A generator set that is dragged about on building sites carries 500 litres of diesel in a flat steel tank, 994 mm wide and 214 mm high inside, and needs five cross walls 420 mm apart to calm the fuel, or 1,500 walls a year. Fuel is drawn from one bay only, through a pipe that ends 19 mm above the floor, and filled through another, with 15 mm of air left under the lid, so both fuel and air must pass each wall. The lid is 3 mm steel, goes on last and can then be welded only from outside, though it may be slotted; in the leak test at 0.2 bar each wall has to hold down its share of it, 0.02 MPa x 420 mm x 994 mm = 8.3 kN.

This wall has two jobs: it slows the fuel, and it ties the lid down. Unsupported across 994 mm, the 3 mm lid would see 0.75 x 0.02 x (994/3)² = 1,650 MPa in the leak test, far beyond yield.

So the upper edge carries five tabs, each 100 mm long. They rise 3 mm, stand in slots of the lid flush with its top, and are welded from outside. Together they have 5 x 100 x 3 = 1,500 mm², so 8.3 kN is only 5.6 MPa.

Three 100 mm holes let the fuel level out slowly. Their lower edges lie 57 mm above the floor, and below that each bay would keep its fuel; the lower corners are therefore cut off by 40 mm. The upper corners are cut alike, so that air can pass above the holes.

The wall is laser-cut from 3 mm S235, flat, and welds to the tank without any folding.

The model, in FreeCAD:

```python
"""Tank baffle. Its tabs stand in slots of the lid and are welded from outside, so that it stays the lid against the leak test's 0.2 bar.
x runs along the tank, y across it from its middle, and z up from the underside of its 3 mm floor, so the wall's lower edge is at z = 3."""

import FreeCAD as App
import Part
from FreeCAD import Vector

TANK_T = 3
TANK_W = 1000
TANK_H = 220
TANK_BAFFLE_HOLE = 100
BAFFLE_TABS, BAFFLE_TAB_L, BAFFLE_TAB_PITCH = 5, 100, 180

BAFFLE_TAB_YS = [(i - (BAFFLE_TABS - 1) / 2) * BAFFLE_TAB_PITCH for i in range(BAFFLE_TABS)]

y, h, snipe = TANK_W / 2 - TANK_T, TANK_H - TANK_T, 40
half = [(y - snipe, TANK_T), (y, TANK_T + snipe), (y, h - snipe), (y - snipe, h)]
points = [Vector(-TANK_T / 2, v, z) for v, z in half + [(-v, z) for v, z in half[::-1]]]
part = Part.Face(Part.makePolygon(points + points[:1])).extrude(Vector(TANK_T, 0, 0))

holes = [
    Part.makeCylinder(TANK_BAFFLE_HOLE / 2, 2 * TANK_T, Vector(-TANK_T, k * TANK_W / 4, TANK_H / 2), Vector(1, 0, 0))
    for k in (-1, 0, 1)
]
part = part.cut(holes)

tabs = [
    Part.makeBox(TANK_T, BAFFLE_TAB_L, 2 * TANK_T, Vector(-TANK_T / 2, v - BAFFLE_TAB_L / 2, h - TANK_T))
    for v in BAFFLE_TAB_YS
]
result = part.multiFuse(tabs).removeSplitter()
Part.show(result)
```
